- Fixed floor of a helicopter servo, between the motor below and the gears above; 10,000 a year.
- Datum: motor axis and front face; x toward the output, z up.
- Motor: 17 across, nose 5 x 1, M1.6 threads at y ±5.5; its 3.84 mm pinion ends at z 4.
- First gear: 15.36 across, z 2.15 to 3.35, on a 2 mm pin at x 9, foot z 0; its 4 mm bush ends at z 2.1.
- Second pin: 2 mm, on the motor axis, foot at z 5.9. A 7.5 bore turns round its support, up to z 7.5.
- Output bearing: bore 6, width 3, underside z 3.8, x 20; 122 N sideways.
- Potentiometer below it: face z −3.4, pilot 5 x 3, shaft 3; 2 mm screw at x 15, y −5.8.
- Case layers, 40 x 20, with walls 1.2 thick above and 1.3 below, centred on x 10, meet it at z 2.6 and −1.4; 2 mm screws at x −7.6 and 27.6, y ±7.6, in 3.8 mm posts above.
- Grease, vibration, motor heat.

One piece has to place the motor, both pins and the output bearing, because every mesh depends on their distances. I mould it in PA6-GF30 in a two-part mould.

The second pin stands over the motor pinion, so a 6.9 mm turret rises round the pinion and holds the pin in its roof. That leaves 0.3 mm inside the turning gear. The first gear's nest cuts the turret open on one side, which makes the window for the mesh. The motor's nose sits below it in a whole ring with 0.02 mm of play.

The output bearing slides over a hollow post, bored 3.2 mm for the potentiometer's shaft. At the foot, 7 mm across, the stress is 122 × 3.9 / 32 = 15 MPa. Braces 1 mm thick run from it to both sides and the near end, where the mesh pushes.

The floor is 1.4 mm thick. Lips 0.9 mm high locate the case layers above and below.

The model, in build123d:

```python
"""Gear deck, drawn from the middle of the case's base: the brief's datum, motor axis and front face, is at x -10, z 21.4."""

import math
from build123d import *

CASE_L = 40
CASE_W = 20
CORNER_R = 2
MIDDLE_TOP = 20
DECK_TOP = 24
WALL, DRAFT = 1.2, 0.6
OUTPUT_X = 10
MIDDLE_PIN_X, MOTOR_X = -1, -10  # the end pin stands over the motor
SCREW_X, SCREW_Y = 17.6, 7.6
SCREW_HOLE = 2.3
SCREW_PILOT = 1.6
CORNERS = [(i * SCREW_X, j * SCREW_Y) for i in (-1, 1) for j in (-1, 1)]
LIP, LIP_H, LIP_PLAY, LEAD_IN = 0.8, 0.9, 0.05, 0.3  # locating lips
POST_D = 3.8
BUSH_BOSS_D = 6.2
MOTOR_FACE, FLOOR_TOP = 21.4, 22.8
TURRET_D, TURRET_ROOF, TURRET_TOP, END_BOSS_D = 6.9, 25.9, 28.85, 4.6
PILOT_PLAY, NEST_PLAY = 0.02, 0.25  # across the motor's nose; round the first wheel, which the nest centres for its pin
DECK_BUSH_TOP, PIN_LEDGE_T = 23.5, 1
PEDESTAL_D, POST_BORE, POST_H = 7, 3.2, 2.8
BRACE_T = 1  # braces carry the last mesh's push from the pedestal into the rim
COLLAR_D, POT_BOSS_D = 7.6, 4.2
SLEEVE_WALL = 1.3
MOTOR_BORE = 17.4
BAY_X = -3.5
BAY_R = 0.4
SCREW_LAND = 0.8
MESH_1 = (0.3, 10, 50, 0.4, 0.05)
EDGE = 0.1
PIN_D = 2
END_PIN_Z = 27.3
BUSH_D = 4
BUSH_FLANGE_T = 0.3
OUTPUT_Z = 25.2
BEARING = (6, 10, 3)
MOTOR_NOSE_D = 5
MOTOR_PCD = 11
MOTOR_SCREW_D = 1.6
POT_TOP = 18
POT_BUSH_D = 5
POT_BUSH_H = 3
POT_EAR = (-5, -5.8)
UP = (Align.CENTER, Align.CENTER, Align.MIN)
DOWN = (Align.CENTER, Align.CENTER, Align.MAX)


def wheel(mesh):
    return mesh[0], mesh[2], -mesh[3], mesh[4] / 2


def tip_d(module, teeth, shift, thinning=0.0):
    return module * (teeth + 2 + 2 * shift)


def turned(points):
    """Half section (radius, z) of a round piece, to be revolved about z."""
    with BuildSketch(Plane.XZ) as section:
        Polygon(*points, align=None)
    return section.sketch


def bush_seat(x, mouth, floor):
    """Half section of the blind seat of a pin bush at x, with its lead-in."""
    r, lead = BUSH_D / 2, math.copysign(LEAD_IN / 2, floor - mouth)
    return turned([(x, mouth), (x + r + LEAD_IN / 2, mouth), (x + r, mouth + lead), (x + r, floor), (x, floor)])


def case_outline(z, inset=0.0):
    with BuildSketch(Plane.XY.offset(z)) as outline:
        RectangleRounded(CASE_L - 2 * inset, CASE_W - 2 * inset, max(CORNER_R - inset, 0.6))
    return outline.sketch


def bay_outline(z, inset=0.0):
    """The room for board and potentiometer in the middle case, clear of the two rear screws."""
    rear, side, land = CASE_L / 2 - SLEEVE_WALL - inset, CASE_W / 2 - SLEEVE_WALL - inset, SCREW_HOLE / 2 + SCREW_LAND + inset
    with BuildSketch(Plane.XY.offset(z)) as bay:
        with Locations(((BAY_X + inset + rear) / 2, 0)):
            RectangleRounded(rear - BAY_X - inset, 2 * side, BAY_R)
        with Locations([(SCREW_X + land, way * (SCREW_Y + land)) for way in (-1, 1)]):
            RectangleRounded(4 * land, 4 * land, land, mode=Mode.SUBTRACT)
    return bay.sketch


def gear_room_outline(z, inset):
    """The inside of the top case's rim, less its corner posts."""
    land = POST_D / 2 + inset
    with BuildSketch(Plane.XY.offset(z)) as room:
        Rectangle(CASE_L - 2 * (WALL + inset), CASE_W - 2 * (WALL + inset))
        with Locations([(x + math.copysign(land, x), y + math.copysign(land, y)) for x, y in CORNERS]):
            RectangleRounded(4 * land, 4 * land, land, mode=Mode.SUBTRACT)
    return room.sketch


def turret_bore():
    """The motor's pilot, a whole ring through the floor, and above it the room for the pinion."""
    r = (MOTOR_NOSE_D + PILOT_PLAY) / 2
    with BuildPart() as room:
        with BuildSketch(Plane.XZ.shift_origin((MOTOR_X, 0, 0))):
            Polygon((0, MOTOR_FACE), (r + EDGE, MOTOR_FACE), (r, MOTOR_FACE + EDGE), (r, FLOOR_TOP), (r - EDGE, TURRET_ROOF), (0, TURRET_ROOF), align=None)
        revolve(axis=Axis((MOTOR_X, 0, 0), (0, 0, 1)))
    return room.part


bore, _, _ = BEARING
pot_screw, boss_face, nest = (OUTPUT_X + POT_EAR[0], POT_EAR[1]), DECK_BUSH_TOP - BUSH_FLANGE_T, tip_d(*wheel(MESH_1)) / 2 + NEST_PLAY
with BuildPart() as uprights:  # the turret over the motor pinion and the lower bearing's pedestal, both hollowed to nest the first wheel
    with Locations((MOTOR_X, 0, FLOOR_TOP)):
        Cone(TURRET_D / 2, TURRET_D / 2 - EDGE / 2, END_PIN_Z - FLOOR_TOP, align=UP)
    with Locations((OUTPUT_X, 0, FLOOR_TOP)):
        Cone(PEDESTAL_D / 2 + EDGE / 2, PEDESTAL_D / 2, OUTPUT_Z - FLOOR_TOP, align=UP)
    with Locations((MIDDLE_PIN_X, 0, FLOOR_TOP)):
        Cone(nest, nest + EDGE / 2, END_PIN_Z - FLOOR_TOP, align=UP, mode=Mode.SUBTRACT)
with BuildPart() as deck:
    extrude(case_outline(DECK_TOP), amount=DECK_TOP - MIDDLE_TOP, dir=(0, 0, -1), taper=DRAFT)
    # lips: up into the top case, down into the middle case
    extrude(gear_room_outline(DECK_TOP, LIP_PLAY), amount=LIP_H)
    chamfer(deck.faces().sort_by(Axis.Z)[-1].edges(), LEAD_IN)
    extrude(bay_outline(MIDDLE_TOP, 2 * LIP_PLAY), amount=-LIP_H)
    chamfer(deck.faces().sort_by(Axis.Z)[0].edges(), LEAD_IN)
    # the gear well above the floor, the bay and the motor's pocket below it
    extrude(gear_room_outline(FLOOR_TOP, LIP_PLAY + LIP), amount=DECK_TOP, mode=Mode.SUBTRACT)
    with BuildSketch(Plane.XY.offset(MOTOR_FACE)):
        add(bay_outline(0, 2 * LIP_PLAY + LIP))
        with Locations((MOTOR_X, 0)):
            Circle(MOTOR_BORE / 2)
        with Locations((BAY_X, 0)):
            Rectangle(2 * (LIP + LEAD_IN), 2 * (CASE_W / 2 - SLEEVE_WALL - LIP - 2 * LIP_PLAY))
    extrude(amount=-MOTOR_FACE, mode=Mode.SUBTRACT)
    # turret, with the end pin's socket in its roof, and the holes for the motor
    add(uprights.part)
    with Locations((MOTOR_X, 0, TURRET_ROOF)):
        Cone(END_BOSS_D / 2 + EDGE / 2, END_BOSS_D / 2, TURRET_TOP - TURRET_ROOF, align=UP)
    add(turret_bore(), mode=Mode.SUBTRACT)
    with Locations((MOTOR_X, 0, TURRET_TOP)):
        CounterSinkHole(PIN_D / 2, PIN_D / 2 + 2 * EDGE, TURRET_TOP - END_PIN_Z, 90)
    with Locations([(MOTOR_X, way * MOTOR_PCD / 2, FLOOR_TOP) for way in (-1, 1)]):
        Cylinder(MOTOR_SCREW_D / 2 + EDGE, FLOOR_TOP - MOTOR_FACE, align=DOWN, mode=Mode.SUBTRACT)
    # seat of the middle pin's bush; the pin stands on a ledge beside the motor
    with Locations((MIDDLE_PIN_X, 0, FLOOR_TOP)):
        Cylinder(BUSH_BOSS_D / 2, boss_face - FLOOR_TOP, align=UP)
    with BuildSketch(Plane.XY.offset(MOTOR_FACE)):
        with Locations((MIDDLE_PIN_X, 0)):
            Circle(BUSH_BOSS_D / 2)
        with Locations((MOTOR_X, 0)):
            Circle(MOTOR_BORE / 2, mode=Mode.SUBTRACT)
    extrude(amount=-PIN_LEDGE_T)
    revolve(bush_seat(MIDDLE_PIN_X, boss_face, MOTOR_FACE), Axis((MIDDLE_PIN_X, 0, 0), (0, 0, 1)), mode=Mode.SUBTRACT)
    # hollow post for the lower bearing, and under it the potentiometer's collar and screw boss
    with BuildSketch(Plane.XZ.shift_origin((OUTPUT_X, 0, 0))):
        post_top, seat_top = OUTPUT_Z + POST_H, POT_TOP + POT_BUSH_H + EDGE
        Polygon((0, POT_TOP), (COLLAR_D / 2, POT_TOP), (COLLAR_D / 2 + EDGE, MOTOR_FACE), (bore / 2, MOTOR_FACE),
                (bore / 2, post_top - LEAD_IN), (bore / 2 - LEAD_IN, post_top), (0, post_top), align=None)
    revolve(axis=Axis((OUTPUT_X, 0, 0), (0, 0, 1)))
    with BuildSketch(Plane.YZ.offset(OUTPUT_X)):  # two braces across, above and below the floor
        lip, foot, head = CASE_W / 2 - SLEEVE_WALL - LIP / 2 - 2 * LIP_PLAY, MIDDLE_TOP - LIP_H + LEAD_IN, DECK_TOP + LIP_H - LEAD_IN
        Polygon((-lip, foot), (lip, foot), (lip, head), (-lip, head), align=None)
    extrude(amount=BRACE_T / 2, both=True)
    with BuildSketch(Plane.XZ):  # and one to the rear
        lip = CASE_L / 2 - SLEEVE_WALL - LIP / 2 - 2 * LIP_PLAY
        Polygon((OUTPUT_X, foot), (lip, foot), (lip, head), (OUTPUT_X, head), align=None)
    extrude(amount=BRACE_T / 2, both=True)
    with Locations((*pot_screw, POT_TOP)):
        Cone(POT_BOSS_D / 2, POT_BOSS_D / 2 + EDGE / 2, MOTOR_FACE - POT_TOP, align=UP)
    with BuildSketch(Plane.XZ.shift_origin((OUTPUT_X, 0, 0))):
        seat = POT_BUSH_D / 2 + LIP_PLAY
        Polygon((0, POT_TOP), (seat + LEAD_IN, POT_TOP), (seat, POT_TOP + LEAD_IN), (seat, seat_top), (POST_BORE / 2 + EDGE, seat_top),
                (POST_BORE / 2, post_top), (0, post_top), align=None)
    revolve(axis=Axis((OUTPUT_X, 0, 0), (0, 0, 1)), mode=Mode.SUBTRACT)
    with Locations((*pot_screw, POT_TOP)):
        Cylinder(SCREW_PILOT / 2, FLOOR_TOP - POT_TOP, align=UP, mode=Mode.SUBTRACT)
    with Locations([(x, y, MIDDLE_TOP) for x, y in CORNERS]):
        Cone(SCREW_HOLE / 2 + EDGE / 2, SCREW_HOLE / 2, DECK_TOP - MIDDLE_TOP, align=UP, mode=Mode.SUBTRACT)

result = deck.part
```
